- Rear half of a small camera head that pitches 90° up and down; it carries the head's pivots and its end stop.
- Datum: pivot axis, with x along it from the head's mid-plane.
- Front half: 16.4 × 20 mm at the joint, which lies in the axis; inner walls 8.8 above and below it.
- Plain bearing: 3.2 mm hole in a cheek 0.8 thick whose face is at x = 8.55. The cheek parts at the axis: the head is laid in from above, then the upper half closes over it.
- Drive side: a plate from x = -8.4 to -9.6 and a gear wheel from -9.7 to -11.2, each gripping the pivot through an O-ring of 4.5 mm bore and 1 mm cord.
- Stop ribs on the frame: 3.3 before and behind the axis, tops 1.3 below it, crossing x = 9.6 to 10.9.
- Bulkhead: 12.5 behind the axis.
- Camera ribbon leaves rearward; its end is about 12.5 wide.
- Torque at the stops: up to 24 mN·m from the drive, 60 from a child's hand (5 N at 12 mm).
- 200,000 a year.

Pivots and shell in one ABS moulding keep both bearings in line without assembly. The mould parts through the pivots' axis, so they need no slides.

The driven pivot is 4.6 mm, which stretches the O-rings slightly, and it ends flush with the wheel. The plain one is 3.0 mm, with 0.2 mm of play. A half collar round it stands 0.25 mm proud and leaves 0.1 mm to the cheek, which limits the end play.

At the plain pivot's end an arm 2.6 mm thick reaches 4 mm up. At 90° either way it lies flat on a stop rib. The hand's 60 mN·m twists the 3 mm pivot with 16 × 60 / (π × 27) = 11 MPa.

The heel's edges are rounded to 3.5 mm, so the head sweeps 12.2 mm and clears the bulkhead; square edges would sweep 13.5 and hit it. A slot 12.8 × 1 mm lets the ribbon's end through. Four tongues align the front half in height. Sideways they leave it over 0.6 mm free, and the plate is only 0.2 mm from the head, so a jig must hold the two halves' sides flush while they are glued.

CAD program (build123d, mm):

```python
"""Camera back. Its -x side carries the tilt wheel, its +x side the stop."""

from build123d import *

HEAD_WALL = 1.2
DRAFT, RIB_DRAFT = 1.0, 0.6
PIVOT_D = 3.0
HEAD_W, HEAD_H, HEAD_FRONT, HEAD_BACK, HEAD_FLAT, HEAD_HEEL_R = 16.4, 20.0, 9.2, 9.2, 11.8, 3.2
STOP_T = 2.6
STOP_L = 4.0
STOP_X = (-10.9, -9.6)
COLLAR_D, COLLAR_H = 4.6, 0.25  # at the plain pivot; it limits the head's end play, so that the head keeps the plate's O-ring in its seat
GEAR_X, GEAR_W = 9.7, 1.5
DRIVE_D = 4.6


def drafted(face, z0, z1, draft=RIB_DRAFT):
    """A face of the XY plane, drawn from z0 to z1 and narrowing on its way."""
    solid = Solid.extrude_taper(face if face.normal_at().Z > 0 else -face, Vector(0, 0, abs(z1 - z0)), draft)
    return (solid if z1 > z0 else solid.mirror(Plane.XY)).translate((0, 0, z0))


def block(x0, x1, y0, y1, z0, z1, draft=RIB_DRAFT):
    """A rib, pad or pocket that has its size at z0 and narrows toward z1."""
    return drafted(Face(Wire.make_polygon([(x0, y0), (x1, y0), (x1, y1), (x0, y1)])), z0, z1, draft)


def turned(points):
    """An outline of (radius, z) points, revolved about z."""
    return Solid.revolve(Face(Wire.make_polygon([(r, 0, z) for r, z in points])), 360, Axis.Z)


def cross_hole(x0, x1, y, z, d):
    return Solid.make_cylinder(d / 2, x1 - x0, Plane((x0, y, z), z_dir=(1, 0, 0)))


def head_body(way, wall=0.0):
    """One half of the camera head along z, from its seam: way -1 is the front, 1 the back. Its +y is the head's top."""
    w, h, flat, length = HEAD_W / 2 - wall, HEAD_H / 2 - wall, HEAD_FLAT / 2 - 0.6 * wall, (HEAD_FRONT if way < 0 else HEAD_BACK) - wall
    right = [(flat + 0.8, -h), (w, -h + 1.5 - 0.4 * wall), (w, h - 2.9 + 0.3 * wall), (flat, h)]
    outline = Face(Wire.make_polygon([*right, *((-x, y) for x, y in right[::-1])]))
    with BuildPart() as part:
        add(drafted(outline, 0, length, DRAFT))
        if way < 0:
            add(turned([(0, 0), (10.6 + length - 0.4 * wall, 0), (10.6 - 0.4 * wall, length), (0, length)]).translate((0, -3, 0)), mode=Mode.INTERSECT)
        else:
            with BuildSketch(Plane.YZ):
                RectangleRounded(2 * h + 0.1, 2 * length, HEAD_HEEL_R + 0.3 - wall)
            extrude(amount=HEAD_W, both=True, mode=Mode.INTERSECT)
    return part.part


def ribbon_slot():
    return block(-6.4, 6.4, -0.5, 0.5, HEAD_BACK + 0.5, HEAD_BACK - HEAD_WALL - 0.2, 2)


def thrust_collar():
    """Half a cone round the plain pivot, which bears on the cheek."""
    r, high = COLLAR_D / 2, 2 * COLLAR_H
    cone = turned([(0, 0), (r + high, 0), (r, high), (0, high)])
    return cone.moved(Location((HEAD_W / 2 - COLLAR_H, 0, 0), (0, 90, 0))).split(Plane.XY)


inner = HEAD_H / 2 - HEAD_WALL - 0.1
with BuildPart() as back:
    add(head_body(1))
    chamfer(back.faces().sort_by(Axis.Z)[0].edges(), 0.15)
    add(head_body(1, HEAD_WALL), mode=Mode.SUBTRACT)
    with GridLocations(8, 1, 2, 1), PolarLocations(0, 2):  # ribs that locate the front half
        add(block(-0.7, 0.7, inner - 1.25, inner + 0.4, HEAD_BACK, 0) & head_body(1, HEAD_WALL / 2))
        add(block(-0.55, 0.55, inner - 1.1, inner, 0, -1.5, 1))
    add([cross_hole(HEAD_W / 2 - HEAD_WALL, -STOP_X[0], 0, 0, PIVOT_D), cross_hole(-GEAR_X - GEAR_W, HEAD_WALL - HEAD_W / 2, 0, 0, DRIVE_D)])
    add(thrust_collar())
    with Locations((-STOP_X[1], 0, 0)):
        Box(STOP_X[1] - STOP_X[0], STOP_L, STOP_T, align=(Align.MIN, Align.MIN, Align.CENTER))
    chamfer(back.faces().sort_by(Axis.X)[0].edges(), 0.3)
    add(ribbon_slot(), mode=Mode.SUBTRACT)

result = back.part
```
